This closes the rear of a servo motor over its feedback devices and carries both cable sockets; 600 a year. Stations run rearward from its rim; y is sideways from the shaft's axis, z upward.

- Motor: a 131.8 mm spigot with an O-ring enters the rim.
- Four pillars end at 87, at radius 55 from 45°, tapped M5.
- Inside: the resolver ends at 90.4; leads loop out to y = −85, 22 mm below the axis.
- Sockets face upward, centred at 21. One is at y = −16, with a 34.9 mm flange, 25.4 mm body and M2.5 screws 27 mm apart. The other is at y = −63.5, with 32.5, 22.2 and 24.6 mm.
- Each stands up to 23 mm above its seat, gasket and cap included.
- Whole section within 200 x 200 mm; at most 139 mm long.
- IP44, coolant splash, 90 °C.

The leads need room on one side only. A round cover reaching that far would be some 184 mm across and add bulk on the other sides, so I make it an oval, offset 25 mm toward the leads. With its 152 mm round rim it is 175 mm wide.

It is sand cast in A356 round a core, with 5 mm walls (4 mm at the pad's outer end), a 6 mm end and 1° of draft. Both sockets share one milled pad, 74.5 mm above the axis and 9.5 mm thick. Their screw holes are 6.5 mm deep, so they stay blind and need no seal. So thick a pad would shrink porous behind a thin wall. The wall behind it therefore thickens to 11 mm at the closed end, where a riser feeds it.

The 132 mm mouth slides over the O-ring, so the seal does not depend on the pillars' length. Four bosses reach in to the pillars at 87, and countersunk screws leave the end flush at 98.5 mm.

The model, in build123d:

```python
"""Rear cover. The rim lies at z = 0 and z runs rearward along the shaft's axis; x is the brief's y, and y is its z."""

import functools
import math
from build123d import *

FRONT_L, YOKE_L, HEAD_L = 83, 97.5, 50  # lengths of the motor's three body sections, front to rear; they only serve to place the pillars' ends
BREAK = 0.3
TAPS = {2.5: (0.45, 2.05), 3: (0.5, 2.5), 4: (0.7, 3.3), 5: (0.8, 4.2), 8: (1.25, 6.8)}  # pitch, tap drill
CLEAR = {3: 3.4, 4: 4.5, 5: 5.5}
CAST_FILLET = 3
COVER_SPIGOT_D = 132
HEAD_BACK = 57.5
COVER_R, COVER_OFFSET, COVER_L, COVER_DRAFT = 74.3, 25, 98.5, 1
COVER_FRONT_FILLET, COVER_REAR_FILLET = 4, 8
RIM_D, RIM_PROUD, RIM_L = 152, 0.7, 8
COVER_WALL = 5
COVER_END_T = 6
PAD_TOP, PAD_NEAR, PAD_FAR, PAD_L, PAD_CORNER = 74.5, -83.5, 5, 47, 2
PAD_T, PAD_TAP_L, PAD_DRILL_L = 9.5, 5.5, 6.5  # the screws' holes are blind
FEED_WALL = 11  # the wall behind the pad thickens to this at the closed end, so that a riser there feeds the pad
PAD_MEETS_OVAL, PAD_MEETS_RIM = -42, -18  # here the pad's rear and front edges run out, and their break ends
RECEPTACLE_AT = 21
COVER_GAP, MOUTH_LEAD_L, MOUTH_LEAD_ANGLE = 0.5, 1.2, 30  # the mouth slides over an O-ring, so the pillars' length does not change the seal
PILLAR_R = 55
PILLAR_START = 45
BOSS_D = 13
BOSS_DRAFT = 5
SUNK_HEAD_D = 11.2
POWER_CONTACT_R, POWER_CONTACT_ANGLES = 6.5, (54, 126, 342, 198, 270)  # two plus, two minus, earth
SIGNAL_ROW_PITCH, SIGNAL_HALF_PITCH = 3.8, 2.2  # rows of 3, 4 and 3
POWER_CONTACTS = [(POWER_CONTACT_R * math.cos(math.radians(a)), POWER_CONTACT_R * math.sin(math.radians(a))) for a in POWER_CONTACT_ANGLES]
SIGNAL_CONTACTS = [(SIGNAL_ROW_PITCH * row, SIGNAL_HALF_PITCH * step) for row, step in ((1, 2), (1, 0), (0, 3), (1, -2), (0, 1), (0, -1), (-1, 2), (0, -3), (-1, 0), (-1, -2))]
MOTOR_SHELL = dict(y=-16, flange=34.9, pitch=27, thread=28.6, front=18, rear=25.4, hole=26, cap=34.5, pin=2.4, contacts=POWER_CONTACTS)
RESOLVER_SHELL = dict(y=-63.5, flange=32.5, pitch=24.6, thread=25.4, front=15.5, rear=22.2, hole=23, cap=32, pin=1.4, contacts=SIGNAL_CONTACTS)
HEAD_AT = FRONT_L + YOKE_L
BACK_AT = HEAD_AT + HEAD_BACK
COVER_AT = HEAD_AT + HEAD_L + COVER_GAP
HEXAGON_STANDOFF_MALE_L = 80  # length of the hexagon, the height that it gives
DOWN = (Align.CENTER, Align.CENTER, Align.MAX)


def polar(radius, angle):
    return radius * math.cos(math.radians(angle)), radius * math.sin(math.radians(angle))


def circle_of(radius, count, start=0):
    return [polar(radius, start + 360 * k / count) for k in range(count)]


def slope(angle):
    return math.tan(math.radians(angle))


def half_section(*corners):
    """The sketch to revolve, from corners (diameter, z)."""
    with BuildSketch(Plane.XZ) as section:
        with BuildLine():
            Polyline(*[(d / 2, z) for d, z in corners], close=True)
        make_face()
    return section.sketch


@functools.cache
def tapped_hole(size, thread_l, drill_l):
    """Cuts a blind thread down from z = 0, with the tap drill's hole beyond it."""
    core = TAPS[size][1]
    with BuildPart() as hole:
        revolve(half_section((0, 0), (size, 0), (size, -thread_l), (core, -thread_l), (core, -drill_l), (0, -drill_l - core / 2 * slope(20))), Axis.Z)
    return hole.part


def edge_break(path, z=0):
    """Cuts the break of an edge that lies at height z along a path, with the metal below it and on its right."""
    path = Pos(0, 0, z) * path
    with BuildPart() as wedge:
        with BuildSketch(Plane(origin=path @ 0, x_dir=(path % 0).cross(Axis.Z.direction), z_dir=-(path % 0))):
            Polygon((-BREAK / 2, -1.5 * BREAK), (1.5 * BREAK, BREAK / 2), (-BREAK / 2, BREAK / 2), align=None)
        sweep(path=path)
    return wedge.part


PILLARS = circle_of(PILLAR_R, 4, PILLAR_START)
COVER_PARTING = RIM_PROUD + COVER_FRONT_FILLET
MOUTH_LEAD_D = COVER_SPIGOT_D + 2 * MOUTH_LEAD_L * slope(MOUTH_LEAD_ANGLE)
BOSS_AT = BACK_AT + HEXAGON_STANDOFF_MALE_L - COVER_AT
RIM_FACE_D = RIM_D - 2 * COVER_PARTING * slope(2)
RIM_FLAT = math.sqrt((RIM_FACE_D / 2) ** 2 - PAD_TOP**2)  # half the width of the flat that the pad's plane cuts on the rim
PAD_PLANE = Plane(origin=(0, PAD_TOP, 0), x_dir=(1, 0, 0), z_dir=(0, 1, 0))


def oval_radius(z):
    return COVER_R - (z - COVER_PARTING) * slope(COVER_DRAFT)


def oval(z, inset=0):
    with BuildSketch(Plane.XY.offset(z)) as section:
        with Locations((-COVER_OFFSET / 2, 0)):
            SlotCenterToCenter(COVER_OFFSET, 2 * (oval_radius(z) - inset))
    return section.sketch


def pad_section(z, inset, far, top):
    lean = inset + (z - COVER_PARTING) * slope(COVER_DRAFT)
    with BuildSketch(Plane.XY.offset(z)) as section:
        Polygon((PAD_NEAR + lean, 0), (far - lean, 0), (far - lean, top), (PAD_NEAR + lean, top), align=None)
    return section.sketch


@functools.cache
def cover_outside():
    """The cover as cast, solid, with its pad still too high."""
    high = PAD_TOP + 4 * CAST_FILLET
    with BuildPart() as pad:
        loft([pad_section(z, 0, PAD_FAR, high) for z in (RIM_PROUD, PAD_L)])
        fillet(pad.faces().sort_by(Axis.Z)[-1].edges().filter_by(Axis.Y), PAD_CORNER + CAST_FILLET / 2)
    with BuildPart() as outside:
        loft([oval(RIM_PROUD), oval(COVER_L)], ruled=True)
        fillet(outside.faces().sort_by(Axis.Z)[-1].edges(), COVER_REAR_FILLET)
        add(pad.part)
        fillet([e for e in outside.edges(Select.NEW) if e.center().Z > 2 * RIM_PROUD], CAST_FILLET)
        fillet([e for e in outside.faces().sort_by(Axis.Z)[0].edges() if e.center().Y < high - 1], COVER_FRONT_FILLET)
        revolve(half_section((0, 0), (RIM_FACE_D, 0), (RIM_D, COVER_PARTING), (2 * COVER_R - 2, RIM_L), (0, RIM_L)), Axis.Z)
    return outside.part


@functools.cache
def cover_room(boss_at=BOSS_AT):
    """The cored room, with a flat ceiling under the pad, the wall that feeds it, and a boss for each pillar."""
    floor, end, ceiling = RIM_PROUD + COVER_WALL, COVER_L - COVER_END_T, PAD_TOP - PAD_T
    with BuildPart() as room:
        loft([oval(z, COVER_WALL) for z in (floor, end)], ruled=True)
        fillet(room.edges().group_by(Axis.Z)[0], CAST_FILLET)
        with BuildSketch(Plane.YZ):
            Polygon((ceiling, 0), (PAD_TOP, 0), (PAD_TOP, end), (oval_radius(end) - FEED_WALL, end), (ceiling, PAD_L - 2 * COVER_WALL), align=None)
        extrude(amount=COVER_R, both=True, mode=Mode.SUBTRACT)
        fillet(room.edges().group_by(Axis.Z)[-1], CAST_FILLET)
        with Locations(*[(*p, end) for p in PILLARS]):
            Cone(BOSS_D / 2 - (BOSS_AT - boss_at) * slope(BOSS_DRAFT), BOSS_D / 2 + (end - BOSS_AT) * slope(BOSS_DRAFT), end - boss_at, align=DOWN, mode=Mode.SUBTRACT)
        fillet([edge for root in room.faces().sort_by(Axis.Z)[-1].inner_wires() for edge in root.edges()], CAST_FILLET - 1)
        with BuildPart() as pocket:
            loft([pad_section(z, COVER_WALL - 1, -COVER_OFFSET + 2 * COVER_WALL, ceiling) for z in (floor, PAD_L - COVER_WALL)])
            fillet(pocket.edges(), CAST_FILLET - 1)
    return room.part


def shell_screws(shell):
    return [(x * shell["pitch"] / 2, y * shell["pitch"] / 2) for x in (-1, 1) for y in (-1, 1)]


def on_pad(shell):
    """Where a receptacle sits on the cover: z points out of the pad, x along the motor."""
    return Location(Plane(origin=(shell["y"], PAD_TOP, RECEPTACLE_AT), x_dir=(0, 0, 1), z_dir=(0, 1, 0)))


def pad_edges(out=0):
    """The pad's square edges in its plane, clockwise: from the oval round the near end to the rim, and along the rim's flat; or lines so far outside them."""
    rear, front = [(PAD_NEAR + (z - COVER_PARTING) * slope(COVER_DRAFT) - out, -z + way * out) for z, way in ((PAD_L, -1), (RIM_PROUD, 1))]
    with BuildLine() as near:
        FilletPolyline((PAD_MEETS_OVAL, rear[1]), rear, front, (PAD_MEETS_RIM, front[1]), radius=(PAD_CORNER + CAST_FILLET / 2 + out, COVER_FRONT_FILLET + out))
    with BuildLine() as flat:
        Line((-RIM_FLAT, out), (RIM_FLAT, out))
    return near.wire(), flat.wire()


with BuildPart() as cover:
    add(cover_outside())
    split(bisect_by=Plane(origin=(0, PAD_TOP, 0), z_dir=(0, -1, 0)))
    for path in pad_edges():
        with Locations(PAD_PLANE):
            add(edge_break(path), mode=Mode.SUBTRACT)
    revolve(half_section((RIM_FACE_D - 2 * BREAK, 0), (RIM_FACE_D + 2 * BREAK, 0), (RIM_FACE_D + 2 * BREAK, 2 * BREAK)), Axis.Z, mode=Mode.SUBTRACT)
    add(cover_room(), mode=Mode.SUBTRACT)
    revolve(half_section((0, 0), (MOUTH_LEAD_D, 0), (COVER_SPIGOT_D, MOUTH_LEAD_L), (COVER_SPIGOT_D, RIM_L), (0, RIM_L)), Axis.Z, mode=Mode.SUBTRACT)
    with Locations(*[(*p, COVER_L) for p in PILLARS]):
        CounterSinkHole(CLEAR[5] / 2, SUNK_HEAD_D / 2, COVER_L - BOSS_AT, 90)
    for shell in (MOTOR_SHELL, RESOLVER_SHELL):
        with Locations(on_pad(shell)):
            Hole(shell["hole"] / 2, PAD_T + 1)
            with Locations(*shell_screws(shell)):
                add(tapped_hole(2.5, PAD_TAP_L, PAD_DRILL_L), mode=Mode.SUBTRACT)

result = cover.part
```
